In a three-axis camera gimbal, this beam joins the roll motor's shaft to the two arms that hold the camera. Datum: the roll axis and the beam's rear face, with y forward.

- Shaft: 20 mm in diameter, entering 4 mm, with an 8 mm bore and four M3 threads on a 14 mm circle.
- Arms: 25 mm tubes parallel to the axis, at x = -137.5 and 150 mm, starting at y = 23. Each has a notch on its inner side for a 3 mm dowel at y = 25.5, and must be removable.
- Stop: a fixed lug on the +x side, 5 mm wide at 20.5 mm radius and spanning ±10° between the centres of its round ends, reaches 3 mm past the rear face. Roll of ±45° must be free, and end by 60°.
- Load: 75 N, 210 mm ahead.
- Two 3 mm cables pass from the shaft into the arms. They are laid in from the front, which is then closed by a bonded 0.8 mm aluminium sheet.
- Between the arms, stay within y = 29, sheet included.
- Hand ring: the beam pans inside it, about an upright axis that lies up to 188 mm ahead of the rear face. The ring's inside is 250 mm from that axis.
- 1,000 a year.

The load mostly twists the beam: 39 N on the left arm, 196 mm ahead of the beam's middle, is 7.6 N m. An open channel is weak in twist, but with the sheet bonded on it becomes a closed box. The stress in the sheet near the arm is then 7,600 / (2 × 750 × 0.8) = 6 MPa.

I mill it from 6061 and hollow it from the front, which also leaves room to lay the cables. It is 28 mm deep, and 48 mm high at the hub, tapering to 29 mm at the arms. The top and bottom walls are 1.6 mm at the hub and grow to about 2.6 mm at the arms.

The back is 4.5 mm thick in the middle, because the stop's arc slot goes 3.5 mm into it. Further out it is 1.6 mm. The slot allows ±56°. A 4 mm rib ties the hub to both walls.

Each arm sits in a slit sleeve with two M3 pinch screws. A dowel in the notch sets its depth and twist, and a 7 mm hole lets the cable in. The outer rear corners are cut off at 35°, which leaves 14 mm to the hand ring; uncut, the right sleeve's ear would hit it.

The part in CadQuery (millimetres):

```python
"""Roll beam."""

import math
import cadquery as cq


def polar(radius, angle):
    return radius * math.cos(math.radians(angle)), radius * math.sin(math.radians(angle))


CLAMP_PLAY = 0.05  # clamp bores over their tubes
PIN_PRESS = 0.02
LEAD = 0.4  # lead-in chamfers
SLIT = 1.2
CLEAR = {2: 2.4, 2.5: 2.9, 3: 3.4, 4: 4.5}
COUNTERBORE = {2: 4.2, 2.5: 5.2, 3: 6.2, 4: 7.6}
EAR_AT, EAR_END = 17, 21  # pinch screw and tip of the ear, from the middle of a 25 mm tube
WAY_D = 7
DOWEL_D = 3
STOP_SLOT = 5.8
STOP_CLEAR = 0.5
BIG_BEARING = dict(bore=20, od=32, width=7, inner=23.8, z=(1.5, 28.5))
SHAFT_BORE = 8
SHAFT_PILOT = 4
SHAFT_SCREWS = [polar(7, angle) for angle in range(45, 360, 90)]
SLEEVE_R = 14.5
ROLL_FACE = -212
ROLL_STOP_R, ROLL_STOP_ARC, ROLL_STOP_LUG, ROLL_STOP_H = 20.5, 55, 10, 5  # about half the travel, and half the lug between the centres of its round ends, in degrees, and its height
BEAM_Y, BEAM_DEPTH, BEAM_HALF, BEAM_FLAT, BEAM_WALL, BEAM_BACK, BEAM_HUB, BEAM_SOCKET = -210, 28, 24, 30, 1.6, 4.5, 12, 55
BEAM_END_WALL = 2.6
BEAM_RIB = 4
BEAM_WAY_Y = 11
ARM_X = (-137.5, 150)
ARM_D = 25
ARM_REAR = -187
ARM_KEY = 2.5  # a dowel so far from an arm's end lies in its notch, and sets its depth and twist
BEAM_SLANT = 35
BEAM_SLANT_Y = 10.5
BEAM_LUGS = (31, 48)
BEAM_EAR = 5
BEAM_BLEND = 2.5
X, Y, Z = cq.Vector(1, 0, 0), cq.Vector(0, 1, 0), cq.Vector(0, 0, 1)


def across(axis, at=0):
    """The workplane across an axis: (y, z) across X, (x, z) across Y, (x, y) across Z."""
    plane, origin = {"X": ("YZ", (at, 0, 0)), "Y": ("XZ", (0, at, 0)), "Z": ("XY", (0, 0, at))}[axis]
    return cq.Workplane(plane, origin=origin)


def travel(axis, start, end):
    """The extrusion from start to end along an axis; the XZ plane faces -y."""
    return start - end if axis == "Y" else end - start


def outline(corners, plane):
    """A closed wire through corners (u, v) or (u, v, radius)."""
    turns = []
    if sum(a[0] * b[1] - a[1] * b[0] for a, b in zip(corners, corners[1:] + corners[:1])) < 0:
        corners = corners[::-1]
    for before, corner, after in zip(corners[-1:] + corners[:-1], corners, corners[1:] + corners[:1]):
        at, radius = cq.Vector(corner[:2]), corner[2] if len(corner) > 2 else 0
        if radius:
            back, on = ((cq.Vector(p[:2]) - at).normalized() for p in (before, after))
            half = back.getAngle(on) / 2
            leg = radius / math.tan(half)
            turns.append((at + back * leg, at + (back + on).normalized() * (radius / math.sin(half) - radius), at + on * leg))
        else:
            turns.append((at,))
    sketch = plane.moveTo(turns[0][0].x, turns[0][0].y)
    for turn, following in zip(turns, turns[1:] + turns[:1]):
        if len(turn) == 3:
            sketch = sketch.threePointArc((turn[1].x, turn[1].y), (turn[2].x, turn[2].y))
        if (following[0] - turn[-1]).Length > 1e-6:
            sketch = sketch.lineTo(following[0].x, following[0].y)
    return sketch.close()


def oblong(u0, u1, v0, v1, radius=0):
    return [(u0, v0, radius), (u1, v0, radius), (u1, v1, radius), (u0, v1, radius)]


def centred(length, width, radius=0, u=0, v=0):
    return oblong(u - length / 2, u + length / 2, v - width / 2, v + width / 2, radius)


def ear(radius, half, reach):
    """One side of a slit clamp, from the crown of its sleeve out along +u to the tip of its ear."""
    slope = math.radians(30)
    return [(radius * math.tan(slope), radius, radius), ((radius - half * math.sin(slope)) / math.cos(slope), half, 3.2), (reach, half, 1)]


def eared(u, v, side, half):
    """The outer half of a 25 mm tube's sleeve at (u, v) with both ears, counter-clockwise."""
    upper = ear(SLEEVE_R, half, EAR_END)
    return [(u + side * a, v + side * b, r) for a, b, r in [(a, -b, r) for a, b, r in upper] + upper[::-1]]


def arc_slot(plane, radius, start, end, width):
    inner, outer, middle = radius - width / 2, radius + width / 2, (start + end) / 2

    def tip(angle, way):
        (u, v), (du, dv) = polar(radius, angle), polar(width / 2, angle + way)
        return u + du, v + dv

    return (
        plane.moveTo(*polar(outer, start))
        .threePointArc(polar(outer, middle), polar(outer, end))
        .threePointArc(tip(end, 90), polar(inner, end))
        .threePointArc(polar(inner, middle), polar(inner, start))
        .threePointArc(tip(start, -90), polar(outer, start))
        .close()
    )


def prism(axis, corners, start, end):
    return outline(corners, across(axis, start)).extrude(travel(axis, start, end))


def turned(profile):
    """A profile of (radius, z) revolved about z."""
    return outline(profile, cq.Workplane("XZ")).revolve(360, (0, 0), (0, 1))


def holes(mouths, way, d, depth, lead=0):
    """Cutters for holes from their mouths along way, with a lead-in chamfer at the mouth."""
    r = d / 2
    mouth = [(r + lead, 0), (r, lead)] if lead else [(r, 0)]
    cutter = turned([(0, 0), *mouth, (r, depth), (0, depth)]).val()
    return cq.Workplane("XY").newObject([cutter.moved(cq.Location(cq.Plane(origin=at, normal=way))) for at in mouths])


def on(places, z):
    return [(x, y, z) for x, y in places]


PILOT_R = BIG_BEARING["bore"] / 2 + 0.02


def lug_notch(axis, side, u, start, end, low, high):
    """The scallop between two pinch lugs."""
    return prism(axis, [(u + side * a, b, r) for a, b, r in oblong(SLEEVE_R + 0.3, EAR_END + 5, start + 4.5, end - 4.5, 3.2)], low, high)


def beam_face(inset, ends, end_inset=None):
    """The beam seen from the front, between the sleeves of the arms."""
    (left, right), taper = ARM_X, (BEAM_HALF - SLEEVE_R) / (-ARM_X[0] - SLEEVE_R - BEAM_FLAT)
    end, top = SLEEVE_R + (ends - SLEEVE_R) * taper - (end_inset or inset), BEAM_HALF - inset
    return [(left + ends, -end), (-BEAM_FLAT, -top), (BEAM_FLAT, -top), (right - ends, -end), (right - ends, end), (BEAM_FLAT, top), (-BEAM_FLAT, top), (left + ends, end)]


def slant(side, x):
    """The y of the beam's slanted rear corner, x from the arm's middle."""
    return BEAM_SLANT_Y + side * x * math.tan(math.radians(BEAM_SLANT))


def beam_hub():
    """The hub of the roll shaft, and the rib that ties it to both walls."""
    top = BEAM_HALF - BEAM_WALL
    height = travel("Y", BEAM_BACK, BEAM_HUB)
    return (
        across("Y", BEAM_BACK).circle(PILOT_R + 1.8).extrude(height)
        .union(across("Y", BEAM_BACK).rect(BEAM_RIB, 2 * top + 1).extrude(height))
        .union(across("Y", BEAM_BACK).pushPoints([(0, top + 0.5), (0, -top - 0.5)]).rect(BEAM_RIB + 8, 1).extrude(height))
        .edges("|Y")
        .filter(lambda edge: abs(abs(edge.Center().x) - BEAM_RIB / 2) < 0.01)
        .fillet(3.2)
    )


ARM_DOWEL_Y = ARM_REAR + ARM_KEY - BEAM_Y


def make_roll_beam():
    left, right = ARM_X
    face = beam_face(0, SLEEVE_R)
    beam = (
        prism("Y", [(left, -SLEEVE_R), *face[:4], (right, -SLEEVE_R), (right, SLEEVE_R), *face[4:], (left, SLEEVE_R)], 0, BEAM_DEPTH)
        .faces("<Y")
        .edges()
        .filter(lambda edge: abs(edge.Center().z) > 1)
        .fillet(BEAM_BLEND)
    )
    for side, x in zip((-1, 1), ARM_X):
        sleeve = [*eared(x, 0, side, BEAM_EAR), (x - side * SLEEVE_R, side * SLEEVE_R, SLEEVE_R), (x - side * SLEEVE_R, -side * SLEEVE_R, SLEEVE_R)]
        beam = (
            beam.union(prism("Y", sleeve, BEAM_BLEND, BEAM_SOCKET))
            .cut(prism("Z", [(x - side * 20, slant(1, -20)), (x + side * 25, slant(1, 25)), (x + side * 25, slant(1, -20))], -BEAM_HALF, BEAM_HALF))
            .cut(lug_notch("Z", side, x, *BEAM_LUGS, -SLEEVE_R, SLEEVE_R))
            .cut(prism("Z", oblong(x - 4.5, x + 4.5, BEAM_DEPTH + 2, BEAM_SOCKET - 6, 3.2), -SLEEVE_R, SLEEVE_R))  # window that shows the arm
            .cut(holes([(x, BEAM_SOCKET, 0)], Y * -1, ARM_D + CLAMP_PLAY, BEAM_SOCKET))
            .cut(prism("Y", centred(12, SLIT, 0, x + side * EAR_AT), 0, BEAM_SOCKET))
            .cut(holes([(x + side * 25, BEAM_WAY_Y, 0)], X * -side, WAY_D, 46))  # way from the arm into the beam
            .cut(holes([(x + side * 25, ARM_DOWEL_Y, 0)], X * -side, CLEAR[3], 25))
            .cut(holes([(x, ARM_DOWEL_Y, 0)], X * -side, DOWEL_D - PIN_PRESS, SLEEVE_R + 4))
        )

    hollow = [(x, z, 5.2 if abs(x) > BEAM_FLAT else 0) for x, z in beam_face(BEAM_WALL, SLEEVE_R + 3, BEAM_END_WALL)]  # thicker where the face's bond carries most
    top = BEAM_HALF - BEAM_WALL
    stop = arc_slot(across("Y"), ROLL_STOP_R, -ROLL_STOP_ARC - ROLL_STOP_LUG, ROLL_STOP_ARC + ROLL_STOP_LUG, STOP_SLOT)
    beam = (
        beam.cut(prism("Y", hollow, BEAM_BACK, BEAM_DEPTH))
        .cut(prism("Y", [hollow[0], (-BEAM_FLAT, -top, 5.2), (-BEAM_FLAT, top, 5.2), hollow[7]], BEAM_WALL, BEAM_BACK))
        .cut(prism("Y", [hollow[3], hollow[4], (BEAM_FLAT, top, 5.2), (BEAM_FLAT, -top, 5.2)], BEAM_WALL, BEAM_BACK))
        .union(beam_hub())
        .cut(holes([(0, 0, 0)], Y, 2 * PILOT_R, SHAFT_PILOT, LEAD))
        .cut(holes([(0, 0, 0)], Y, SHAFT_BORE, BEAM_HUB))
        .cut(holes([(x, 0, z) for x, z in SHAFT_SCREWS], Y, CLEAR[3], BEAM_HUB))
        .cut(stop.extrude(travel("Y", 0, ROLL_STOP_H + STOP_CLEAR + ROLL_FACE - BEAM_Y)))
    )

    lugs = [(x + side * EAR_AT, y) for side, x in zip((-1, 1), ARM_X) for y in BEAM_LUGS]
    return (
        beam.cut(holes(on(lugs, SLEEVE_R), Z * -1, COUNTERBORE[3], SLEEVE_R - BEAM_EAR))
        .cut(holes(on(lugs, BEAM_EAR), Z * -1, CLEAR[3], BEAM_EAR))
        .cut(holes(on(lugs, 0), Z * -1, 3, 10))
    )


result = make_roll_beam()
```
